Under a small drone, a camera watches the ground to hold position, and two lamps light it. Design the clear piece that closes their three openings from inside against dust.

Datum: the inner face of the belly, midway between the lamps. The belly is 1.8 thick, but only 1.5 round the camera's hole, where its outer face is sunk. It has a 3.8 mm hole at the centre for the camera and 4.6 mm holes at x ±6.6 for the lamps.

The circuit board's underside is 8.6 above the datum, with the lamps right over their holes; leave 1.5 under the board for them. The camera body is 8 mm square down to 5.2 above the datum, and its 6 mm lens barrel ends at 2.2.

The lamps' light must reach the ground and not the camera. Landings on grass may scratch anything that stands proud. 50,000 a year.

Three openings so close together call for one part, not three: one piece to handle and one seal. Clear polycarbonate resists knocks, and a polished two-plate mould gives faces fit for a camera.

The base is a plate of 20.6 × 7 mm, 1 mm thick, which lies on the belly's inner face round all three holes. It is glued down there, on a margin at least 1.2 mm wide round the holes; the glue holds it and keeps the dust out. It leaves 1.2 mm under the lens barrel.

Below it, plugs of 4.5 and 3.7 mm locate it in the holes with 0.1 mm play. The lamp plugs reach 1.4 mm down and the camera's 0.8, so they end 0.4 and 0.7 mm inside the belly's outer face, and all of them stay clear of the ground and of scratches.

Above it, two round light pipes, 3.6 mm at the foot, rise to 7 mm above the datum, 1.6 mm under the board. They carry most of the lamps' light past the camera, whose body they clear by about 0.9 mm; what leaks through the shared plate is to be tested. All plugs and pipes have 1° of draft.

The model, in build123d:

```python
"""Belly window. Flow window between two lamp lenses, whose pipes reach up to the lamps."""

import math
from build123d import *

SIDES = (1, -1)
THIN = 1.0
DRAFT = 1.0
BELLY_Z = 5
BELLY_FLOOR_Z = 6.8
ISLAND = (20.6, 7)
LAMP_X = 6.6
LAMP_D = 4.6
FLOW_D = 3.8
PIPE_D = 3.6
MAIN_BOARD_Z = 15.4
ASIDE = Mode.PRIVATE


def both(*points):
    """Points on the left side, with their twins on the right."""
    return [(side * p[0], *p[1:]) for p in points for side in SIDES]


def pegs(places, d, z0, z1, draft=0, mode=Mode.ADD, on=Plane.XY):
    """Round bosses or holes of diameter d at level z0, which draft narrows toward z1."""
    tip, way = d / 2 - abs(z1 - z0) * math.tan(math.radians(draft)), on.z_dir * math.copysign(1, z1 - z0)
    seats = [Plane(on.from_local_coords((*p, z0)), z_dir=way) for p in places]
    solids = [Solid.make_cone(d / 2, tip, abs(z1 - z0), s) if draft else Solid.make_cylinder(d / 2, abs(z1 - z0), s) for s in seats]
    return solids if mode == ASIDE else add(solids, mode=mode)


lamps = both((LAMP_X, 0))
with BuildPart() as p:
    with BuildSketch():
        RectangleRounded(*ISLAND, 3)
    extrude(amount=THIN)
    pegs(lamps, LAMP_D - 0.1, 0, BELLY_Z - BELLY_FLOOR_Z + 0.4, DRAFT)
    pegs([(0, 0)], FLOW_D - 0.1, 0, -0.8, DRAFT)
    chamfer(p.edges().group_by(Axis.Z)[0], 0.5)
    pegs(lamps, PIPE_D, THIN, MAIN_BOARD_Z - BELLY_FLOOR_Z - 1.6, DRAFT)

result = p.part
```
